- Two of these stiffen the 4 mm bottom plate of a delivery robot lengthwise and seat the axle of its suspension.
- Datum: X forward from the robot's centre, heights from the plate's top face. The bars' centre lines are 44 mm apart.
- The plate has 5.5 mm holes at X = -75, -10, 55 and 205, and a 6.6 mm hole at X = 90.
- The axle is a 20 mm square bar crossing at X = 90, its underside 22 mm up. An M6 screw from under the plate pulls it down. The axle must sit square to the bar.
- Posts hold the plate down at X = 25 and -75.
- Loads per bar: up to 1,150 N upward from the axle, when one drive wheel rides over a ridge, and 105 N upward at X = 215 from a nose wheel.
- 2,000 a year; indoor use.

Stiffness per euro points to stock bar on edge: 6061, 15 mm wide and 25 mm high, sawn to 300 mm, from X = -85 to 215. Only the notch and the holes need machining.

A notch 3 mm deep and 20.1 mm wide puts the axle at 22 mm and holds it square, with 0.1 mm of play. A 6.6 mm hole passes the M6 screw. Four M5 threads, 13 mm deep, take screws from under the plate, so the top stays clear.

The notch is the weakest section: 22 mm high, and 15 - 6.6 = 8.4 mm wide beside the hole. The nose load bends it with 105 x 125 = 13,100 N mm, which gives 19 MPa. The axle's load acts 65 mm ahead of the posts and bends the full section there with 1,150 x 65 = 75,000 N mm, or 48 MPa.

The model, in OpenSCAD:

```openscad
// Keel bar.

$fn = 96;

CLEAR = 6.6;  // M6, ISO 273 medium
PITCH = 0.8;  // M5, ISO 261 coarse
KEEL = [15, 25];
KEEL_XS = [-85, 215];
KEEL_SCREW_XS = [-75, -10, 55, 205];
KEEL_NOTCH = 3;
KEEL_PLAY = 0.1;
TAP_DEPTH = 13;
PILOT_EXTRA = 4;
PIVOT_X = 90;
PIVOT_BAR = 20;
eps = 0.01;

// A blind thread below z = 0, with its pilot hole and drill point.
module tapped_hole(d, pitch, depth = TAP_DEPTH) {
    core = (d - pitch) / 2;
    floor_z = -depth - PILOT_EXTRA;
    rotate_extrude()
        polygon([
            [0, eps],
            [0, floor_z - core * tan(31)],
            [core, floor_z],
            [core, -depth],
            [d / 2, -depth],
            [d / 2, eps]
        ]);
}

// Stiffens the plate from the rear posts to the nose wheel. Its notch sets the pivot axle square.
module keel_bar() {
    width = KEEL[0];
    height = KEEL[1];
    seat = (PIVOT_BAR + KEEL_PLAY) / 2;
    difference() {
        translate([KEEL_XS[0], -width / 2, 0])
            cube([KEEL_XS[1] - KEEL_XS[0], width, height]);
        translate([PIVOT_X - seat, -width, height - KEEL_NOTCH])
            cube([2 * seat, 2 * width, KEEL_NOTCH + eps]);
        translate([PIVOT_X, 0, -eps])
            cylinder(d = CLEAR, h = height + 2 * eps);
        for (x = KEEL_SCREW_XS)
            translate([x, 0, 0])
                rotate([180, 0, 0])
                    tapped_hole(5, PITCH);
    }
}

keel_bar();
```
